Each arm of a small drone shows a light to the person below. This part closes the hole in the arm's underside, lets the light out and carries the lamp's board.
- Hole: 7.2 mm across in a 0.9 mm polypropylene wall. The part goes in from inside the arm and may not stand out below.
- Board: 0.8 mm thick and 6 mm wide, with two 1.3 mm holes 7.4 mm apart. The lamp and its resistor sit on its lower face within a 5 mm circle.
- A rib inside the arm backs the board's middle at 3.1 mm above the wall's outer face.
- Outdoor use, 0 to 40 °C, with vibration from the rotors.
- No screws: there is no room for them. 120,000 pieces a year.

It has to be clear and tough enough to be pressed in, so it is moulded in polycarbonate. The barrel is 7.28 mm across, 0.08 mm over the hole, and starts with a taper from 6.8 mm that finds the hole. A 9.4 mm flange stops on the inside of the wall, which leaves the face flush with the underside.

The top lies at 2.2 mm, so the 0.8 mm board ends at 3.0 mm, just under the rib. The rib then keeps lens and board from working back into the arm. A recess 1.15 mm deep, 5.5 mm across at its mouth and 5.3 mm at its floor, takes lamp and resistor and leaves a window 1.05 mm thick. With a mouth of only 5 mm and the same taper, parts that fill their 5 mm circle would have no play at the mouth and be up to 0.2 mm too wide toward the floor, so the board might not lie flat. Now they have at least 0.15 mm all round, and 0.35 mm is left between recess and studs. Two studs of 1.2 mm go through the board's holes and stand 0.3 mm above it; they place the lamp over the window while the glue sets.

The model, in build123d:

```python
"""Lamp lens."""

import functools
import math
from build123d import *

WALL = 0.9  # of the arm's underside, and so the barrel's height below the flange
RIB_DRAFT = 0.6
LENS_D, LENS_FLANGE, LENS_RECESS, LENS_TOP, STUD_D, STUD_X = 7.2, 9.4, 5.5, 2.2, 1.2, 3.7  # the recess clears the lamp's 5 mm circle down to its floor
LAMP_BOARD = (-8, 5.6, 6, 0.8)


def slope(degrees):
    return math.tan(math.radians(degrees))


def post(x, y, tip, root, d, draft=RIB_DRAFT, lead=0.0):
    """A boss or cored hole, d across at its tip; lead chamfers the tip or, if negative, flares the root."""
    way, grown = math.copysign(1, root - tip), d / 2 + abs(root - tip) * slope(draft)
    start = [(d / 2 - lead, tip), (d / 2, tip + way * lead)] if lead > 0 else [(d / 2, tip)]
    end = [(grown, root + way * lead), (grown - lead, root)] if lead < 0 else [(grown, root)]
    section = Wire.make_polygon([(x + r, y, z) for r, z in [(0, tip), *start, *end, (0, root)]])
    return Solid.revolve(Face(section), 360, Axis((x, y, 0), (0, 0, 1)))


@functools.cache
def make_lamp_lens():
    with BuildPart() as lens:
        with BuildSketch(Plane.XZ):
            Polygon((0, 0), (LENS_D / 2 - 0.2, 0), (LENS_D / 2 + 0.04, 0.25), (LENS_D / 2 + 0.04, WALL), (LENS_FLANGE / 2, WALL), (LENS_FLANGE / 2, LENS_TOP),
                    (LENS_RECESS / 2, LENS_TOP), (LENS_RECESS / 2 - 0.1, 1.05), (0, 1.05), align=None)
        revolve(axis=Axis.Z)
        add([post(s * STUD_X, 0, LENS_TOP + LAMP_BOARD[3] + 0.3, LENS_TOP - 0.2, STUD_D, 0, 0.15) for s in (1, -1)])
    return lens.part


result = make_lamp_lens()
```
